The left drive wheel hangs on this swinging arm, with its motor and gears. Points are (y rear, z up from floor); w runs outward from the motor's face; mm.

- Pivot: 3 mm rod, (−65, 27), between faces at w −20.3 and 14.2. Swing: 22° down.
- Axle bush: 10 × 10, (0, 32.5), w −8 to 2. Tyre: 65 across, w −17.8 to −0.8.
- Gear tip radii: 14.2 on the axle; on 2 mm pins 12.7 (−15.9, 41.7), 10.3 (−31.8, 37.4), 7.9 (−41, 47.4). Hubs: w 2.1 to 9.6. A cover closes at 9.7.
- Motor: (−48.1, 39.6), boss 6.4, two M2 screws 8.5 out.
- Spring hook: (−49, 64.5), w 8.4, 15.5 N rearward.
- Upper stop: z 56.7, y −17 to −12, w 2.7 to 4.6.
- Housing roof: z 58.5 outboard of w 3, with a slot for the hook; z 66.5 inboard.
- Switch lever: tip (−45.6, 56.6), w −8; trips 1.5 rearward, wanted at 19°.

Tyre load 115 N; torque 0.48 N m. Hair, grit. 100,000 yearly.

Arm and gear case are one piece, so a single mould sets the distances between the gears' five axes, and no joint lies between wheel and pivot. Glass-filled nylon keeps those distances under load. At the upper stop the case takes 115 × 65 / 49.1 = 152 N.

The case has a 2 mm floor and 1.8 mm walls drawn tight round the gears. The bush's boss reaches 7.2 mm into the wheel, which brings the bush's middle within 6.3 mm of the tyre's. The bush is pressed into a 9.91 mm seat.

The pivot's boss spans the housing with 0.4 mm free at each end, so the arm slides only 0.8 mm along its rod. On the 3 mm rod it also tilts, as far as the bore's draft allows. The 0.6° of the other walls would open the bore from 3.15 mm at its middle to 3.5 mm at its ends; the arm would tilt 0.9° either way, which moves the wheel a further 1 mm to each side. So the bore's two core pins have a draft of only 0.1°: its ends measure 3.21 mm, and the wheel moves 0.4 mm to each side. The pins are polished lengthwise, and an ejector sleeve pushes the boss off the one in the moving half. A horn takes the spring. A blade with a gusset reaches inward and meets the switch lever late in the drop.

Ring grooves in the floor clear the gate scars of two gears. Everything draws along w, so the injection mould needs no slide. Three lugs take the cover's screws.

CAD program (build123d, mm):

```python
"""Left wheel arm. The program's x, y and z are the brief's y, z and w."""

import math
from functools import cache
from build123d import *

THIN = 2  # inner housings and covers
DRAFT = 0.6  # degrees
THIN_COVE = THIN / 2
GATE_GROOVE = (2, 0.6)  # in which the scar of a gate passes a face that it would rub on: wide, deep
BOSS = 6
FILLED_PILOT = 1.85  # for 2.2 thread-forming screws in glass-filled nylon
LEAD_IN = 0.3
SIDES = (-1, 1)  # the robot's right, then its left
MESHES = [(0.5, 12, 30), (0.6, 12, 33), (0.7, 12, 35), (0.8, 12, 34)]  # module, pinion, wheel, from the motor on
SHIFT = 0.3
CASE_FLOOR = 2
CASE_RIM = 9.7
CASE_WALL = 1.8
PIN_D = 2
PIN_Z = 0.85
MOTOR_CIRCLE = 12.6
GEAR_GATE = 3.2
BUSH_D = 10
BUSH_L = 10
BUSH_SEAT = 9.91
MOTORS = {  # can, its length, shaft, boss, screws from the middle, their thread
    "wheel": (24.4, 30.8, 2, 6.4, 8.5, 2),
    "brush": (32, 19.5, 2, 6.4, 8.5, 2),
    "roller": (27.7, 47, 2.3, 10, 8, 2.5),
}
TRACK = 212
TYRE_D = 65
TYRE_W = 17
AXLE = (0, TYRE_D / 2)
TYRE_GAP = 0.8
ARM_X = TRACK / 2 + TYRE_W / 2 + TYRE_GAP
PIVOT = (-65, 27)
PIVOT_D = 3
PIVOT_DRAFT = 0.1  # degrees, so that the arm hardly tilts on its rod; polished pins, one with an ejector sleeve
WHEEL_TRAIN = (150, 195, 132.6, 227.5)  # the way from each shaft to the next, from the axle on
ARM_LUGS = [(17.5, 36), (-18, 18.6), (-60.5, 45)]
WELL_X = (95, 129.5)
EYE = (-49, 64.5)
EYE_D = 2.2
DROP_SWITCH = (104, -34)
SWITCH_BLADE = (-58, -55.6, 51, 65)  # on the arm


def polar(r, degrees, about=(0, 0)):
    return about[0] + r * math.cos(math.radians(degrees)), about[1] + r * math.sin(math.radians(degrees))


def heading(a, b):
    return math.degrees(math.atan2(b[1] - a[1], b[0] - a[0]))


def disc(at, d):
    return Face(Wire.make_circle(d / 2, Plane((*at, 0))))


def outline(points, r=0):
    face = Face(Wire.make_polygon([(*p, 0) for p in points]))
    return face.fillet_2d(r, face.vertices()) if r else face


def rect(x0, x1, y0, y1, r=0):
    (x0, x1), (y0, y1) = sorted((x0, x1)), sorted((y0, y1))
    return outline([(x0, y0), (x1, y0), (x1, y1), (x0, y1)], r)


def patch(at, w, h, r=0):
    return rect(at[0] - w / 2, at[0] + w / 2, at[1] - h / 2, at[1] + h / 2, r)


def hull(*circles):
    """The outline of a band drawn tight round circles (centre, radius)."""
    start = now = min(circles, key=lambda c: c[0][1] - c[1])
    normal, runs = -90, []
    while not runs or now != start or len(runs) < 2:
        ways = [((heading(now[0], c[0]) - math.degrees(math.acos((now[1] - c[1]) / gap)) - normal + 1e-6) % 360, c)
                for c in circles if (gap := math.dist(now[0], c[0])) > abs(now[1] - c[1])]
        turn, ahead = min(ways)
        normal += turn - 1e-6
        runs.append((now, ahead, normal))
        now = ahead
    edges = []
    for (a, b, normal), (_, _, onward) in zip(runs, runs[1:] + runs[:1]):
        edges.append(Edge.make_line(polar(a[1], normal, a[0]), polar(b[1], normal, b[0])))
        edges.append(Edge.make_three_point_arc(*[polar(b[1], normal + (onward - normal) % 360 * k, b[0]) for k in (0, 0.5, 1)]))
    return Face(Wire(edges))


def prism(face, z0, z1, draft=DRAFT, on=Plane.XY):
    """The outline at z0, drawn to z1; it narrows on the way by the draft."""
    solid = Solid.extrude(face.moved(Pos(0, 0, z0)), (0, 0, z1 - z0))
    if draft:
        walls = [f for f in solid.faces() if abs(f.normal_at().Z) < 0.5]
        solid = solid.draft(walls, Plane((0, 0, z0), z_dir=(0, 0, z1 - z0)), draft)
    return solid.moved(on.location)


def turned(points, at=(0, 0), rounds=None):
    """A profile (r, z) turned about an upright axis; rounds gives corners a radius by their number."""
    face = Face(Wire.make_polygon([(r, 0, z) for r, z in points]))
    for k, radius in (rounds or {}).items():
        face = face.fillet_2d(radius, [face.vertices().sort_by_distance((points[k][0], 0, points[k][1]))[0]])
    return Solid.revolve(face, 360, Axis.Z).moved(Location((*at, 0), (0, 0, 90)))


def pad(faces, z0, z1, draft=DRAFT, on=Plane.XY, mode=Mode.ADD):
    add([prism(f, z0, z1, draft, on) for f in (faces if isinstance(faces, list) else [faces])], mode=mode)


def pocket(faces, z0, z1, draft=DRAFT, on=Plane.XY):
    pad(faces, z0, z1, draft, on, Mode.SUBTRACT)


def level(shape, z):
    """The edges of a shape that lie at one height."""
    return [e for e in shape.edges() if all(abs((e @ k).Z - z) < 1e-4 for k in (0, 0.5, 1))]


def domed(face, z0, z1, r, on=Plane.XY):
    """A prism whose far end meets its walls in a radius: a cap, or the room in a pocket."""
    solid = prism(face, z0, z1)
    return solid.fillet(r, level(solid, z1)).moved(on.location)


def rooted(solid, z, r, way=1):
    """What stands of a wall or post on a floor at z, with a fillet round its root; way is -1 if it hangs."""
    floor = prism(patch((0, 0), 3 * FAR, 3 * FAR), z, z - way * FAR, 0)
    whole = (solid + floor).solid()
    return whole.fillet(r, [e for e in level(whole, z) if e.length < 3 * FAR - 1]) - floor


def webbed(faces, r):
    """Outlines run together, with a radius wherever two of them meet."""
    corners = [v for f in faces for v in f.vertices()]
    meet = lambda face: [v for v in face.vertices() if min(math.dist(v, c) for c in corners) > 1e-3]
    return [f.fillet_2d(r, meet(f)) if meet(f) else f for f in (Sketch() + [f if f.normal_at().Z > 0 else -f for f in faces]).faces()]


def gate_grooves(places, gate, z, way):
    """Rings in a case's wall, in which the gate scars of its gears go round."""
    wide, deep = GATE_GROOVE
    add([turned([(gate - wide / 2, z), (gate + wide / 2, z), (gate + wide / 2 - 0.3, z + way * deep), (gate - wide / 2 + 0.3, z + way * deep)], at) for at in places], mode=Mode.SUBTRACT)


def holes(places, d, z0, z1, on=Plane.XY):
    pocket([disc(p, d) for p in places], z0, z1, 0, on)


def pilots(places, d, mouth, floor):
    """Blind holes for thread-forming screws, d across at half their depth."""
    pocket([disc(p, d + abs(mouth - floor) * math.tan(math.radians(DRAFT))) for p in places], mouth, floor)


def bores(places, d, z0, z1, draft=DRAFT):
    """Holes that two drafted pins form, d across where these meet."""
    for end in (z0, z1):
        pocket([disc(p, d) for p in places], (z0 + z1) / 2, end, -draft)


def lead_ins(mouths, z, way):
    """Chamfers for openings at z that lead along way; the outlines are LEAD_IN wider all round."""
    pocket(mouths, z, z + way * (LEAD_IN + 0.1), 45)


ALONG_X = Plane.YZ  # outlines in (y, z), depths in x
FAR = 200


def centre_distance(mesh):
    return mesh[0] * (mesh[1] + mesh[2]) / 2


def shafts(start, ways, meshes):
    """The axes of a train, from its output to its motor."""
    places = [start]
    for way, mesh in zip(ways, reversed(meshes)):
        places.append(polar(centre_distance(mesh), way, places[-1]))
    return places


WHEEL_SHAFTS = shafts(AXLE, WHEEL_TRAIN, MESHES)


def shift_of(teeth):
    return SHIFT if teeth < 17 else -SHIFT


def tip_r(module, teeth):
    return module * (teeth / 2 + 1 + shift_of(teeth))


def case_circles(places, meshes):
    """What the wall of a gear case goes round: each wheel with its running room, and the motor's screws."""
    return [(p, tip_r(m, z) + 0.5 + CASE_WALL) for p, (m, _, z) in zip(places, reversed(meshes))] + [(places[-1], MOTOR_CIRCLE)]


def motor_screws(places, kind):
    return [polar(MOTORS[kind][4], heading(places[-1], places[-2]) + 90 * side, places[-1]) for side in SIDES]


def case_blank(places, meshes, lugs):
    pad(webbed([hull(*case_circles(places, meshes))] + [disc(p, BOSS) for p in lugs], THIN_COVE), CASE_RIM, 0)


def case_hollow(places, meshes, kind):
    add(domed(hull(*[(p, r - CASE_WALL) for p, r in case_circles(places, meshes)]), CASE_RIM, CASE_FLOOR, CASE_WALL / 2), mode=Mode.SUBTRACT)
    holes(motor_screws(places, kind), 2 * MOTORS[kind][5] + 0.3, CASE_FLOOR, CASE_FLOOR + CASE_WALL / 2)  # the heads seat clear of the fillet
    holes(places[1:-1], PIN_D + 0.03, CASE_FLOOR, PIN_Z)
    lead_ins([disc(p, PIN_D + 2 * LEAD_IN) for p in places[1:-1]], CASE_FLOOR, -1)
    gate_grooves(places[1::2], GEAR_GATE, CASE_FLOOR, -1)
    holes(places[-1:], MOTORS[kind][3] + 0.1, 0, CASE_FLOOR)
    holes(motor_screws(places, kind), MOTORS[kind][5] + 0.3, 0, CASE_FLOOR)


def blade_root():
    """The side view of the gusset that ties the switch blade to the gear case."""
    foot = SWITCH_BLADE[2]
    side = outline([(foot - 4, 0), (foot + 3, 0), (foot + 3, CASE_FLOOR), (foot + 0.5, CASE_RIM), (foot - 4, CASE_RIM)])
    return prism(side, -FAR, FAR, 0, ALONG_X)


@cache
def make_left_wheel_arm():
    motor, across = WHEEL_SHAFTS[-1], [x - ARM_X for x in WELL_X]
    with BuildPart() as arm:
        case_blank(WHEEL_SHAFTS, MESHES, ARM_LUGS)
        pad(hull((PIVOT, 3.6), (motor, 11)), CASE_RIM, CASE_RIM - 4)
        pad(hull((EYE, 3.5), (WHEEL_SHAFTS[-2], 6)), CASE_RIM, CASE_RIM - 3)  # the horn that the spring pulls
        pad(disc(PIVOT, 7.6), CASE_RIM, across[0] + 0.4)
        pad(disc(PIVOT, 7.6), CASE_RIM, across[1] - 0.4)
        pad(rect(*SWITCH_BLADE), CASE_FLOOR, DROP_SWITCH[0] - ARM_X - 7)  # meets the switch when the wheel hangs
        add([blade_root() & prism(rect(*SWITCH_BLADE[:2], 0, FAR), CASE_FLOOR, z, draft) for z, draft in ((0, DRAFT), (CASE_RIM, -DRAFT))])
        add(rooted(prism(disc(AXLE, BUSH_D + 4), 0, CASE_FLOOR - BUSH_L), 0, THIN_COVE, -1))
        case_hollow(WHEEL_SHAFTS, MESHES, "wheel")
        bores([AXLE], BUSH_SEAT, CASE_FLOOR - BUSH_L, CASE_FLOOR)
        lead_ins(disc(AXLE, BUSH_D + 2 * LEAD_IN), CASE_FLOOR, -1)
        bores([PIVOT], PIVOT_D + 0.15, across[0], across[1], PIVOT_DRAFT)
        holes([EYE], EYE_D, 0, CASE_RIM)
        pilots(ARM_LUGS, FILLED_PILOT, CASE_RIM, 1.2)
    return arm.part


result = make_left_wheel_arm()
```
